A lifting arm swings home between two cheeks, where a spring bolt in one cheek must drop into a sleeve in the arm without anyone pulling it. This part lifts the bolt on the way in.

Datum: centre of the sleeve's end face.
- The sleeve is 25 mm across and stands 2.5 mm out of the arm's flat side. That side is 35 mm wide, 17.5 mm each way from the datum.
- The bolt is 12 mm across and reaches 8.5 mm past the sleeve's end. It arrives from behind the arm on an 85 mm radius about a pin 85 mm below the datum.
- It must be fully lifted before it meets the arm's rear edge.
- Its spring pushes with 11 to 22 N.
- The cheek passes 1.5 mm above the sleeve's end.
- Behind the datum, 59 mm are free.
- Greased, outdoors; 200 a year.

The bolt has to climb 8.5 mm and then slide level to the sleeve. A single plate, laser-cut from S355 and bent once, does both, and it welds to the arm and the sleeve.

It is 2.5 mm thick, so its face is flush with the sleeve's end. The weld between the two lies in the bolt's path and is ground flush, so that the bolt meets no step. A 25 mm hole fits round the sleeve. The flat runs 22 mm back, past the arm's rear edge, and there a 30 mm leg bends in by 20°. Its tip lies about 10.5 mm deep, 2 mm below the bolt's end, so the bolt cannot catch on the edge. At 20° the spring's 22 N ask for only about 8 N of push, plus friction.

Contact starts about 38° before home. There the bolt's arc has dropped 85 x (1 - cos 38°) = 18 mm. With the bolt's 6 mm radius that makes 24 mm, half of the plate's 48 mm width. The corners are rounded to 4 mm.

The part in FreeCAD (millimetres):

```python
"""Latch ramp. The latch runs on z = 0, flush with the sleeve's end; the leg is bent in behind the arm."""

import math

import FreeCAD as App
import Part
from FreeCAD import Vector

ARM_W = 50
ARM_D = 35
SLEEVE_D, SLEEVE_L = 25, 55
RAMP_W, RAMP_FLAT, RAMP_L, RAMP_ANGLE, RAMP_R = 48, 22, 30, 20, 4  # the tilt latch rides up this plate and drops into its sleeve
RAMP_T = (SLEEVE_L - ARM_W) / 2

x = -RAMP_W / 2
angle = math.radians(RAMP_ANGLE)
along = Vector(0, math.cos(angle), math.sin(angle))
up = Vector(0, -math.sin(angle), math.cos(angle))
half_up = Vector(0, -math.sin(angle / 2), math.cos(angle / 2))
bend = Vector(x, RAMP_FLAT, 2 * RAMP_T)  # centre of the bend

bottom_start = Vector(x, -ARM_D / 2, 0)
bottom_flat = Vector(x, RAMP_FLAT, 0)
bottom_bend = bend - up * (2 * RAMP_T)
bottom_end = bottom_bend + along * RAMP_L
top_start = Vector(x, -ARM_D / 2, RAMP_T)
top_flat = Vector(x, RAMP_FLAT, RAMP_T)
top_bend = bend - up * RAMP_T
top_end = top_bend + along * RAMP_L

profile = Part.Wire([
    Part.LineSegment(bottom_start, bottom_flat).toShape(),
    Part.Arc(bottom_flat, bend - half_up * (2 * RAMP_T), bottom_bend).toShape(),
    Part.LineSegment(bottom_bend, bottom_end).toShape(),
    Part.LineSegment(bottom_end, top_end).toShape(),
    Part.LineSegment(top_end, top_bend).toShape(),
    Part.Arc(top_bend, bend - half_up * RAMP_T, top_flat).toShape(),
    Part.LineSegment(top_flat, top_start).toShape(),
    Part.LineSegment(top_start, bottom_start).toShape(),
])
ramp = Part.Face(profile).extrude(Vector(RAMP_W, 0, 0))

corners = [edge for edge in ramp.Edges if abs(edge.Length - RAMP_T) < 0.01]
ramp = ramp.makeFillet(RAMP_R, corners)
ramp = ramp.cut(Part.makeCylinder(SLEEVE_D / 2, 3 * RAMP_T, Vector(0, 0, -RAMP_T)))

result = ramp
Part.show(result)
```
